- Lets a forearm support swing freely on the pin of an arm crank.
- Datum: the inner face of the support's 6 mm aluminium lug. The lug has a 20 mm centre hole and four 5.5 mm holes on a 45 mm circle.
- Two 6001 bearings (12 x 28 x 8 mm) lie 0.2 to 8.2 mm and 16.5 to 24.5 mm inward of the datum.
- The pin's 20 mm collar turns past the hub, 26.5 mm inward.
- The forearm pushes with up to 250 N, 64 mm outward of the datum.
- Slow swinging at up to 125 turns a minute, indoors.
- Two per machine, 400 a year.

The push acts outside both bearings, so the outer one takes 250 × 84.5 / 16.3 = 1.3 kN. Both seats must line up. They are therefore one straight bore, turned in one chucking from the flange side, with a slight press fit on the outer rings.

A 1.5 mm lip with a 22 mm opening stops the inner bearing. The bolted lug covers the other end and keeps the outer bearing in, so no circlip is needed.

The body is 36 mm across, which leaves a 4 mm wall. The flange is 56 mm across and 8 mm thick, enough aluminium for four M5 threads. The hub is 26 mm long and stops 0.5 mm short of the pin's collar. Aluminium 6061-T6 keeps the swinging mass low.

The model, in FreeCAD:

```python
"""Pivot hub. z runs outward from the machine's middle plane; the lug's inner face, the brief's datum, lies at z = 106."""

import math
import FreeCAD as App
import Part
from FreeCAD import Vector

B6001 = (12, 28, 8)
LIP = 1.5
SEAT = 0.012
PIVOT_BEARINGS = (81.5, 97.8)
LUG_X, PIVOT_D, PIVOT_FLANGE, PIVOT_PCD, HUB_FLANGE_T = 106, 36, 56, 45, 8


def polar(r, angle, about=(0, 0)):
    return about[0] + r * math.cos(math.radians(angle)), about[1] + r * math.sin(math.radians(angle))


def ring(pcd, count=4, start=45, about=(0, 0)):
    return [polar(pcd / 2, start + 360 * k / count, about) for k in range(count)]


def turned(outside, inside):
    """Solid turned about Z between an outer and an inner outline of (radius, z)."""
    points = [Vector(r, 0, z) for r, z in outside + inside[::-1]]
    section = Part.Face(Part.makePolygon(points + points[:1]))
    return section.revolve(Vector(0, 0, 0), Vector(0, 0, 1), 360)


EDGE = 0.5
PIVOT_SEAT = (B6001[1] - SEAT) / 2
HUB_END = PIVOT_BEARINGS[0] - LIP
FLANGE_Z = LUG_X - HUB_FLANGE_T

# Every outer corner is chamfered
outside = [
    (PIVOT_D / 2 - EDGE, HUB_END),
    (PIVOT_D / 2, HUB_END + EDGE),
    (PIVOT_D / 2, FLANGE_Z),
    (PIVOT_FLANGE / 2 - EDGE, FLANGE_Z),
    (PIVOT_FLANGE / 2, FLANGE_Z + EDGE),
    (PIVOT_FLANGE / 2, LUG_X - EDGE),
    (PIVOT_FLANGE / 2 - EDGE, LUG_X),
]
inside = [
    (11, HUB_END),
    (11, PIVOT_BEARINGS[0]),
    (PIVOT_SEAT, PIVOT_BEARINGS[0]),
    (PIVOT_SEAT, LUG_X - 0.5),
    (PIVOT_SEAT + 0.5, LUG_X),
]
hub = turned(outside, inside)

# Tapped holes down through the flange, at the thread's full diameter
holes = [Part.makeCylinder(5 / 2, HUB_FLANGE_T + 2, Vector(x, y, FLANGE_Z - 1))
         for x, y in ring(PIVOT_PCD)]

result = hub.cut(holes)
Part.show(result)
```
